Herbicide granules drop onto this part and are thrown out in a fan behind the machine. It turns at 2,000 rpm on an upright motor shaft that gives 0.07 N m.

Datum: the shaft's lower end, z up. The shaft is 8 mm thick and has a 4 mm cross hole at z = 22. The granules come down a tube, 17 mm outside and 14 mm inside, that ends at z = 28, with its middle 17 mm from the axis. An upright tube ahead of the shaft leaves a radius of 54 mm free, and the housing is open to the rear.

The granules are dusty and mildly corrosive, and the machine is hosed down. The part should come off with a punch for cleaning. We need 1,000 a year.

Granules need a floor to land on and vanes to fling them. I mould disc, four vanes and hub as one piece in acetal, which doesn't rust and lets granules slide.

The disc is 100 mm across, which leaves 4 mm to the upright tube, and 3 mm thick. At 2,000 rpm its rim moves at 209 rad/s × 0.05 m = 10.5 m/s. The vanes run from 10 to 48 mm radius, so they pass under the whole mouth of the tube. They are 11 mm high and stop 14 mm below it.

The hub rises to z = 28 to reach past the cross hole. The tube's edge comes within 8.5 mm of the axis, so the hub is only 7.1 mm in radius at its top.

The bore is just over 8 mm at the disc and widens upward, and the hub tapers outside, so the mould's core and cavity release. The 4 mm pin hole is drilled afterwards, which saves a slide in the mould.

The model, in CadQuery:

```python
"""Spinner disc."""

import cadquery as cq

disc = (
    cq.Workplane("XZ")
    .polyline([(4.03, 0), (50, 0), (50, 3), (7.6, 3), (7.1, 28), (4.28, 28), (4.03, 3)])
    .close()
    .revolve(360, (0, 0, 0), (0, 1, 0))
)

ribs = (
    cq.Workplane("XY", origin=(0, 0, 3))
    .polarArray(29, 45, 360, 4)
    .rect(38, 2.4)
    .extrude(11, taper=1)
)

cross_hole = cq.Workplane("YZ", origin=(-10, 0, 22)).circle(4 / 2).extrude(20)

result = disc.union(ribs).cut(cross_hole)
```
